A small servo motor in a robot's wrist needs a gear on its shaft for a first reduction of 2.5:1 at 31.5 mm between centres. The wheel will be cut to suit; its 9 mm wide rim lies from 5 to 14 mm beyond the shaft's shoulder. The shaft is Ø9 and ends 14.5 mm beyond that shoulder, with a 3 mm key and an M3 thread in its end. A bore of Ø22 surrounds the gear. Motor torque peaks at 3.6 N m and reverses constantly, in oil. With three in every arm, the shop makes 3,600 a year.

Centres and ratio give a pitch circle of Ø18. With module 1 that is 18 teeth, just enough to avoid undercut, and Ø20 outside fits the Ø22 bore. Module 1.5 would leave only 12 teeth, badly undercut.

The root circle is Ø15.5. At the keyway's corners that leaves 7.75 − 6.09 = 1.66 mm of metal. The teeth run from 2 to 15 mm, so they cover the wheel's rim with room at both ends. The first 2 mm are a Ø15 collar, below the root, where the hob runs out. The whole gear is 15 mm long and stands 0.5 mm beyond the shaft, so that a screw and plate on the shaft's end clamp it to the shoulder.

The tooth load is 3.6 / 0.009 = 400 N, about 145 MPa in bending. I use 16MnCr5, turned, broached, hobbed and case hardened, then ground in the bore and on both faces. Teeth thinned by 0.08 mm allow for the quench.

The part in build123d (millimetres):

```python
"""Wrist pinion."""

import math
from functools import cache
from typing import NamedTuple
from build123d import *

X, Y, Z = Vector(1, 0, 0), Vector(0, 1, 0), Vector(0, 0, 1)
FINE = {16: 1.5, 32: 1.5}  # fine threads: pitch by diameter
PITCH = {3: 0.5, 4: 0.7, 5: 0.8, 6: 1, 8: 1.25, 10: 1.5, 12: 1.75, **FINE}  # ISO 261
KEY = {9: (3, 3, 1.8, 1.4), 12: (4, 4, 2.5, 1.8), 14: (5, 5, 3, 2.3),
       24: (8, 7, 4, 3.3)}  # DIN 6885 by shaft: width, height, depth in the shaft, depth in the hub
LEAD_IN = 0.5
FACING_R = 25  # corner left where a faced pad runs into metal
LARGEST_POINTED_DRILL = 25
GROOVE_W = 2.8


def frame(origin, z, x=None):
    """A place whose z runs along a shaft or screw."""
    return Location(Plane(origin, x_dir=x or (Y if abs(Vector(z).X) > 0.9 else X), z_dir=z))


def polar(radius, angle):
    return radius * math.cos(math.radians(angle)), radius * math.sin(math.radians(angle))


def oblong(u0, u1, v0, v1, radius=0):
    """An outline is a list of corners: u, v and the corner's radius."""
    return [(u0, v0, radius), (u1, v0, radius), (u1, v1, radius), (u0, v1, radius)]


class Turned(NamedTuple):
    """A round piece along z. Each step is (diameter, up to z); a cone has two diameters."""
    start: float
    outside: list
    inside: list = []
    edge: float = 0.4


class Gear(NamedTuple):
    module: float
    teeth: int
    start: float
    end: float


BACKLASH = 0.08  # a gear, times the module
PINION = Gear(1, 18, 2, 15)
PINION_BLANK = Turned(0, [(15, PINION.start), (PINION.teeth + 2, PINION.end)], [(9, PINION.end)], 0.3)


def corners(points):
    """For each corner of an outline: where its arc starts, its middle, its end, its centre and how far it turns."""
    for before, (u, v, radius), after in zip(points[-1:] + points[:-1], points, points[1:] + points[:1]):
        here = Vector(u, v)
        come, go = (here - Vector(before[:2])).normalized(), (Vector(after[:2]) - here).normalized()
        turn = math.atan2(come.cross(go).Z, come.dot(go))
        if not radius or abs(turn) < 1e-9:
            yield here, None, here, here, turn
            continue
        reach, inward = radius * math.tan(abs(turn) / 2), (go - come).normalized()
        centre = here + inward * (radius / math.cos(turn / 2))
        yield here - come * reach, centre - inward * radius, here + go * reach, centre, turn


def inset(points, by):
    """The outline moved inward all round."""
    turns = [corner[4] for corner in corners(points)]
    hand, out = math.copysign(1, sum(turns)), []
    for before, (u, v, radius), turn in zip(points[-1:] + points[:-1], points, turns):
        come = Vector(u - before[0], v - before[1]).normalized()
        shift = (Z.cross(come) - come * math.tan(turn / 2)) * (hand * by)
        out.append((u + shift.X, v + shift.Y, radius and max(radius - by * hand * math.copysign(1, turn), 0.2)))
    return out


def sketch(points, plane=Plane.XY):
    arcs, edges = list(corners(points)), []
    for (start, middle, end, *_), following in zip(arcs, arcs[1:] + arcs[:1]):
        if middle is not None:
            edges.append(Edge.make_three_point_arc(start, middle, end))
        if (following[0] - end).length > 1e-6:
            edges.append(Edge.make_line(end, following[0]))
    return plane * Face(Wire(edges))


def profile(piece):
    """Half the section of a turned piece, with its edges broken."""
    def steps(rows):
        z = piece.start
        for *diameters, end in rows:
            yield from ((diameters[0] / 2, z), (diameters[-1] / 2, end))
            z = end

    inside = piece.inside or [(0, piece.outside[-1][-1])]
    points, out = [Vector(p) for p in dict.fromkeys([*steps(piece.outside), *reversed(list(steps(inside)))])], []
    for before, here, after in zip(points[-1:] + points[:-1], points, points[1:] + points[:1]):
        come, go = here - before, after - here
        size = min(piece.edge, 0.45 * come.length, 0.45 * go.length)
        sharp = here.X > 0 and come.normalized().cross(go.normalized()).Z > 0.99 and size
        out += [here - come.normalized() * size, here + go.normalized() * size] if sharp else [here]
    return [(p.X, p.Y) for p in out]


def half_section(piece):
    return sketch([(r, z, 0) for r, z in profile(piece)], Plane.XZ)


def drilled(cut):
    """Diameter and full depth of the drill that opens a hole."""
    if cut.kind == "tap":
        pitch = PITCH[cut.d]
        return round(cut.d - pitch + 0.01, 1), cut.depth + (3.6 if cut.through else 3) * pitch
    if cut.kind == "ream":
        return cut.d - 0.2, cut.depth + 1.5
    return cut.d, cut.depth + 0.5 * cut.through


def hollows(cut):
    """The metal that a feature takes away."""
    r, first = cut.d / 2, Plane(frame(cut.at[0], cut.out))
    if cut.kind == "face":
        far = first.to_local_coords(Vector(cut.at[1]))
        return [Solid.extrude(sketch(oblong(0, far.X, 0, far.Y, FACING_R), first), cut.out * cut.above)]
    if cut.kind == "keyway":
        run = Vector(cut.at[1]) - Vector(cut.at[0])
        floor = Plane(cut.at[0], run, cut.out).offset(-cut.depth)
        return [Solid.extrude(sketch(oblong(0, run.length, -r, r, r), floor), cut.out * (cut.depth + 1))]
    if cut.kind == "track":
        floor = Plane(cut.at[0], Vector(cut.at[1]) - Vector(cut.at[0]), cut.out).offset(-cut.depth)
        outer, inner = (Solid.extrude(sketch(inset(cut.outline, by), floor), cut.out * (cut.depth + 1)) for by in (-r, r))
        return (outer - inner).solids()
    if cut.kind == "recess":
        mouth = sketch(cut.outline, Plane(cut.at[0], Vector(cut.at[1]) - Vector(cut.at[0]), cut.out).offset(-LEAD_IN))
        return (Solid.extrude(mouth, cut.out * (LEAD_IN - cut.depth)) + Solid.extrude_taper(mouth, cut.out * 2 * LEAD_IN, -45)).solids()
    if cut.kind == "groove":
        points = [(r - GROOVE_W, -cut.depth), (r, -cut.depth), (r, 0), (r - GROOVE_W, 0)]
    elif cut.kind in ("seat", "lead-in"):
        points = [(0, -cut.depth), (r, -cut.depth), (r, -LEAD_IN), (r + LEAD_IN, 0), (r + LEAD_IN, 0.1), (0, 0.1)]
    elif cut.kind in ("pocket", "spot"):
        points = [(0, -cut.depth), (r, -cut.depth), (r, cut.above), (0, cut.above)]
    else:
        d, depth = drilled(cut)
        full = cut.depth + cut.through * (2 * PITCH[cut.d] if cut.kind == "tap" else 0.5)
        points = [(0, -depth - 0.18 * d * (d <= LARGEST_POINTED_DRILL)), (d / 2, -depth), (d / 2, -full), (r, -full), (r, cut.above), (0, cut.above)]
    hole = Solid.revolve(sketch([(*p, 0) for p in dict.fromkeys(points)], Plane.XZ), 360, Axis.Z)
    return [frame(p, cut.out) * hole for p in cut.at]


def machine(cuts):
    """Takes the features out of the part that is being built."""
    large = ("face", "pocket", "seat")
    for group in ([cut for cut in cuts if cut.kind in large], [cut for cut in cuts if cut.kind not in large]):
        if group:
            add([hollow for cut in group for hollow in hollows(cut)], mode=Mode.SUBTRACT, clean=False)


def block(x, y, z, radius=0, mode=Mode.ADD):
    extrude(sketch(oblong(*x, *y, radius), Plane.XY.offset(z[0])), z[1] - z[0], dir=Z, mode=mode)


def hub_keyway(shaft, low, high):
    width, _, _, depth = KEY[shaft]
    block((0, shaft / 2 + depth), (-width / 2, width / 2), (low, high), mode=Mode.SUBTRACT)


def half_gap(teeth, module, radius, thinning):
    """Half the angle of the gap between two 20 degree involute teeth."""
    pitch_r, pressure = teeth * module / 2, math.radians(20)
    roll = math.acos(min(pitch_r * math.cos(pressure) / radius, 1))
    return math.pi / 2 / teeth + thinning / 2 / pitch_r + math.tan(roll) - roll - math.tan(pressure) + pressure


def spur_gaps(gear):
    """The gaps of a spur gear that has a tooth on +x."""
    pitch_r = gear.module * gear.teeth / 2
    root, tip = pitch_r - 1.25 * gear.module, pitch_r + 1.15 * gear.module
    foot = max(root, pitch_r * math.cos(math.radians(20)))
    radii = [foot + (tip - foot) * t for t in (0, 0.1, 0.3, 0.6, 1)]
    flank = [polar(r, math.degrees(half_gap(gear.teeth, gear.module, r, BACKLASH * gear.module))) for r in [root, *radii]]
    with BuildSketch() as gap:
        with BuildLine():
            Spline(flank[1:])
            Spline([(x, -y) for x, y in flank[1:]])
            Polyline(list(dict.fromkeys([flank[1], flank[0], (flank[0][0], -flank[0][1]), (flank[1][0], -flank[1][1])])))
            ThreePointArc(flank[-1], (tip, 0), (flank[-1][0], -flank[-1][1]))
        make_face()
    return [Pos(0, 0, gear.start) * Rot(0, 0, 360 * (k + 0.5) / gear.teeth) * gap.face() for k in range(gear.teeth)]


def spur_gear(blank, gear, shaft=0, cuts=()):
    with BuildPart() as part:
        revolve(half_section(blank), Axis.Z)
        extrude(spur_gaps(gear), gear.end - gear.start, dir=Z, mode=Mode.SUBTRACT)
        if shaft:
            hub_keyway(shaft, blank.start, blank.outside[-1][1])
        machine(cuts)
    return part.part


@cache
def make_wrist_pinion():
    return spur_gear(PINION_BLANK, PINION, 9)


result = make_wrist_pinion()
```
